One end of a sonar housing needs a removable cap that also takes all its connections. The sea presses on it with 2.0 MPa at 200 m; inside is dry air. A relief valve keeps any inside pressure under 0.035 MPa.

Datum: the housing's end face and axis. The housing is 160 mm outside, with a smooth 132 mm bore for the first 16 mm. Its end face has six M5 threads, 13 mm deep, on a radius of 73 mm, the first at 30°.

The cap carries three cable connectors, a vacuum plug and the relief valve. All five have a 1/2-20 UNF thread 11 mm long and seal with an O-ring on a flat face. The connectors and the valve have 19 mm hexagons, and the cable plugs are 20 mm thick, turned by hand. Six caps a year.

Outside pressure pushes the cap home with 2.0 x π x 66² = 27 kN. The flange passes that to the housing's end face at about 5 MPa, so the six M5 screws only have to hold the small inside pressure.

I turn it from a 6061 disc, hard anodised. A 14 mm flange and a 14 mm spigot make the middle 28 mm thick. As a plain plate it would see 1.24 x 2.0 x 66² / 28² = 14 MPa, which leaves ample room for five threaded holes.

The spigot is 131.9 mm across, with a groove for a 2.5 mm O-ring that the bore squeezes by 20%. The connectors stand in a triangle about 42 mm from the axis at most, the vacuum plug in the centre and the valve near the lower edge. Every pair is at least 36 mm apart, so fingers and a socket wrench fit.

CAD program (CadQuery, mm):

```python
"""Sonar rear cap."""

import cadquery as cq

CLEAR = {3: 3.4, 4: 4.5, 5: 5.5, 6: 6.6, 8: 9, 10: 11, 12: 13.5}
SOCKET_THREAD = 12.7  # of the bulkhead connectors
GROOVE_DEPTH = 2
GROOVE_W = 3.15
SPIGOT_PLAY = 0.05
LEAD_IN = 0.5


def seal_groove(bore_r, z):
    """The ring to cut for an O-ring's groove in a spigot, centred on z."""
    return (
        cq.Workplane("XY", origin=(0, 0, z))
        .circle(bore_r + 1)
        .circle(bore_r - GROOVE_DEPTH)
        .extrude(GROOVE_W / 2, both=True)
    )


SONAR_R = 80
SONAR_SEAT_R = 66
CAP_T, CAP_SPIGOT = 14, 14
SONAR_SOCKETS, SONAR_VACUUM_PORT, SONAR_RELIEF_PORT = [(0, 36), (38, -18), (-38, -18)], (0, 0), (0, -44)


def sonar_cap():
    """The flange stands on z = 0 and the spigot points down."""
    spigot = (
        cq.Workplane("XY")
        .circle(SONAR_SEAT_R - SPIGOT_PLAY)
        .extrude(-CAP_SPIGOT)
        .faces("<Z").edges().chamfer(1)
        .cut(seal_groove(SONAR_SEAT_R, -CAP_SPIGOT / 2))
    )
    return (
        cq.Workplane("XY")
        .circle(SONAR_R)
        .extrude(CAP_T)
        .faces("<Z").edges().chamfer(LEAD_IN)
        .faces(">Z").edges().chamfer(1)
        .union(spigot)
        .faces(">Z").workplane(origin=(0, 0, CAP_T))
        .polarArray(73, 30, 360, 6)
        .hole(CLEAR[5])
    )


cap = (
    sonar_cap()
    .faces(">Z").workplane(origin=(0, 0, CAP_T))
    .pushPoints([*SONAR_SOCKETS, SONAR_VACUUM_PORT, SONAR_RELIEF_PORT])
    .hole(SOCKET_THREAD)
)

result = cap
```
